Two upright sheet frames carry the spring mechanism of a ship's circuit breaker. Several shafts run through both, so the frames must stay parallel. Near their lower front corner something has to hold them at their distance.

- The frames' inner faces are 52 mm apart, and each frame is 4 mm thick.
- Each has one 9 mm hole for this part, on a common axis.
- The frames' feet, folded inward, lie 28 mm below that axis.
- The part must hold the frames against moving apart as well as together.
- It must not work loose under ship vibration and the shocks of 10,000 closings.
- It is put in between the standing frames and secured from outside.
- Make 600 a year.

The distance between the frames is the only exact size here, so the part is a plain round bar, 52 mm long, with both ends faced. An M8 thread in each end takes a bolt from outside. The bolts pull the frames onto the end faces, which holds them both ways.

The diameter of 16 mm leaves 4 mm of steel round the thread. It also leaves a ring about 3 mm wide that bears on the frame outside its 9 mm hole.

The threads are 14 mm deep. An M8x12 bolt reaches 8 mm into them past the 4 mm frame, and the rest is room for the tap's lead.

Each bolt clamps only 4 mm of sheet, so it stretches very little, and slight settling of the faces takes much of its pull. Vibration and the closing shocks could then turn a plain bolt out. Both bolts therefore go in with medium-strength threadlocker, on clean, oil-free threads. I take a grade that sets on zinc plating. It is dripped into the holes, because the air trapped in them would push it off the bolts. A hand wrench still undoes them.

Drilling and tapping are most of the work and nothing is welded, so I take free-cutting steel. It comes as bright bar, and the outside needs no turning. Zinc plating protects it.

The model, in OpenSCAD:

```openscad
// Frame spacer.

$fn = 96;
eps = 0.01;

SIDES = [-1, 1];

CHEEK_IN = 26;
SPACER_D = 16;
BORE_D = 8;  // M8 thread; its bolt goes in with threadlocker
BORE_DEPTH = 14;

// A round piece along z from start to end, with a lead-in at both ends.
module turned(start, end, diameter, lead = 0.4) {
    r = diameter / 2;
    rotate_extrude()
        polygon([
            [0, start],
            [r - lead, start],
            [r, start + lead],
            [r, end - lead],
            [r - lead, end],
            [0, end]
        ]);
}

difference() {
    turned(-CHEEK_IN, CHEEK_IN, SPACER_D);
    for (side = SIDES)
        rotate([side < 0 ? 180 : 0, 0, 0])
            translate([0, 0, CHEEK_IN - BORE_DEPTH])
                cylinder(d = BORE_D, h = BORE_DEPTH + eps);
}
```
